This is the foot of a small wind turbine's head, the plate by which it stands on its mast. It carries the fixed spindle on which the head turns.

Take the joint with the mast as datum.
- Below: a mast flange, 115 mm across, with four 14 mm holes on an 85 mm circle for M12 bolts. Washers are 24 mm across.
- Above: a hollow S235 spindle, 48 mm outside and 42 mm inside at its foot, square to the joint and on its centre. It is never taken off.
- Through the middle: three leads, held by an M20 × 1.5 cable gland with 8 mm of thread. It is tightened from below.

In a storm 450 N pushes 146 mm above the joint, and braking adds 27 N·m at right angles: √(66² + 27²) = 71 N·m. It stands in rain for years, and the bolts must still undo with hand tools. Yearly number: 20,000.

Since the spindle stays on for good, I weld it. That asks for a weldable steel, so the flange is S235 like the spindle, cut from plate and zinc-plated after welding.

The outline and bolt holes copy the mast flange. A recess 48.2 mm across and 4 mm deep centres the spindle's foot before welding. The bead runs round the spindle on top, where the bolt washers leave it 42.5 - 12 - 24 = 6.5 mm.

The gland screws straight into the plate, which saves a nut that nobody could reach inside the spindle. Under the recess 6 mm is left for its thread. Recess and thread together make the plate 10 mm thick.

Strength would allow less. The 71 N·m puts about 835 N on the worst bolt. Acting 18.5 mm outside the spindle, on a quarter of the plate 38 mm wide, that is 25 MPa.

The part in OpenSCAD (millimetres):

```openscad
// Yaw flange. Recessed for the spindle's foot, and tapped M20 x 1.5 for the gland.

$fn = 192;

spindle_d = 48;
spindle_sink = 4;  // the recess in the flange that centres the spindle
sink_play = 0.2;
gland_thread = 20;
// EN 1092-1 DN25
flange_d = 115;
flange_bolts = 4;
flange_pcd = 85;
flange_hole = 14;
yaw_flange_t = 10;
flange_chamfer = 1;
spindle_foot = yaw_flange_t - spindle_sink;
eps = 0.01;

module flange_holes() {
    for (i = [0 : flange_bolts - 1])
        rotate([0, 0, i * 360 / flange_bolts])
            translate([flange_pcd / 2, 0, 0])
                children();
}

// Plate flange to the EN 1092-1 DN25 pattern.
module flange(thickness, bore) {
    r = flange_d / 2;
    c = flange_chamfer;

    difference() {
        rotate_extrude()
            polygon([
                [0, 0], [r - c, 0], [r, c],
                [r, thickness - c], [r - c, thickness], [0, thickness]
            ]);
        translate([0, 0, -eps])
            cylinder(d = bore, h = thickness + 2 * eps);
        flange_holes()
            translate([0, 0, -eps])
                cylinder(d = flange_hole, h = thickness + 2 * eps);
    }
}

module yaw_flange() {
    difference() {
        flange(yaw_flange_t, gland_thread);
        translate([0, 0, spindle_foot])
            cylinder(d = spindle_d + sink_play, h = spindle_sink + eps);
    }
}

yaw_flange();
```
